This is the rear wall of a robot's electronics column. It carries the units behind it and comes off with them for service.

Datum: the column's centreline and this wall's lower edge; x to the right as seen from the front.

- Side walls: 430 mm apart outside, with M4 threads at x ±200, heights 226, 526, 826 and 1,126.
- The roof's seal closes at 1,207, and its lip laps this wall's outer face down to 1,159; for service the roof comes off first.
- Inside: computer, 3.8 kg, M4 at x 0, 366 and 586; router, 0.9 kg, M4 at x 0, 806 and 1,026.
- Outside: junction box, 0.9 kg, M4 at x ±150, height 101, with a 20 mm gland at x 0.
- Stop button, reset button and aerial, for 22.3 mm holes, at x −160: 756, 846 and 926.
- Leads with 8 mm grommets: x 105, 135 and 165 at 251; x −160 at 686.

Dripping water. 50 a year.

Everything mounts on one plane, so the wall is a flat sheet: 2 mm 5052, laser cut and powder coated. At 422 x 1,207 mm it weighs 2.7 kg, and with its units about 8.5 kg, which one person can lift away.

The width leaves 4 mm to the column's corner on each side, so the panel covers the flat of the side walls' flanges and its edges stay inside the column's outline. Its top reaches the roof's seal.

Eight 4.5 mm holes hold it to the side walls, 300 mm apart, so that a thin sheet stays closed. The computer is the heaviest unit. With its weight 40 mm off the sheet, it pulls its upper screw with 37 × 40 / 220 = 7 N, so no stiffener is needed.

All openings are round and cut in the same setting as the outline, so the units' positions need no measuring at assembly. The lead holes take grommets, which protect the cables from the cut edge.

The hole for the junction box's gland is cut at 20.5 mm. At 20 mm it would be the gland's own size, and the powder coat narrows it by another 0.2 mm or so, so the gland would not pass; 20.5 mm leaves about 20.3 mm. The same coat would bring 22.3 mm holes for the buttons and the aerial down to about 22.1 mm, so these three are cut at 22.6 mm, which leaves 22.4 mm.

CAD program (FreeCAD, mm):

```python
"""Column back. y is the height above the ground, so the wall's lower edge lies at y = 724; its outer face is z = 0."""

import FreeCAD as App
import Part
from FreeCAD import Vector

SHEET, BEND_R = 2, 2  # covers: thickness and inside radius
FOLD = SHEET + BEND_R
CLEAR = {2.5: 2.9, 3: 3.4, 4: 4.5, 5: 5.5, 6: 6.6, 8: 9, 10: 11, 14: 15.5}  # clearance holes
BUTTON_HOLE = 22.6  # IEC 60947-5-1 panel hole, 22.3, with room for the powder coat
COLUMN_W = 430
COLUMN_TOP = 1935
TUNNEL_Z, PANEL_TOP = 724, COLUMN_TOP - FOLD
COLUMN_SCREW_X = 200
BACK_SCREW_Z = [950 + 300 * k for k in range(4)]
COMPUTER_Z, ROUTER_Z, BACK_PITCH = 1200, 1640, 220
BACK_BUTTON_X, BACK_STOP_Z, RESET_Z, AERIAL_Z = -160, 1480, 1570, 1650
LOW_BOX_Z = 825
LOW_BOX_LEAD_X = (165, 135, 105)
STOP_LEAD_AT = (BACK_BUTTON_X, BACK_STOP_Z - 70)


def pair(at, pitch):
    return [(at[0] - pitch / 2, at[1]), (at[0] + pitch / 2, at[1])]


def both_sides(points):
    return [(side * x, y) for side in (-1, 1) for x, y in points]


def pins(d, points, z0, z1):
    return [Part.makeCylinder(d / 2, z1 - z0, Vector(x, y, z0)) for x, y in points]


BACK_SCREWS = [(0, z + k * BACK_PITCH / 2) for z in (COMPUTER_Z, ROUTER_Z) for k in (-1, 1)]
LOW_BOX_SCREWS, LOW_BOX_LEADS = pair((0, LOW_BOX_Z), 300), [(x, LOW_BOX_Z + 150) for x in LOW_BOX_LEAD_X]


def make_column_back():
    width = COLUMN_W - 2 * FOLD
    panel = Part.makeBox(width, PANEL_TOP - TUNNEL_Z, SHEET, Vector(-width / 2, TUNNEL_Z, 0))
    panel = panel.makeFillet(2, [e for e in panel.Edges if e.BoundBox.ZLength > SHEET / 2])
    holes = pins(CLEAR[4], both_sides([(COLUMN_SCREW_X, z) for z in BACK_SCREW_Z]) + BACK_SCREWS + LOW_BOX_SCREWS, 0, SHEET)
    holes += pins(BUTTON_HOLE, [(BACK_BUTTON_X, z) for z in (BACK_STOP_Z, RESET_Z, AERIAL_Z)], 0, SHEET)
    holes += pins(8, [*LOW_BOX_LEADS, STOP_LEAD_AT], 0, SHEET)
    holes += pins(20.5, [(0, LOW_BOX_Z)], 0, SHEET)  # for a 20 mm gland in the low box's back, with room for the powder coat
    return panel.cut(holes)


result = make_column_back()
Part.show(result)
```
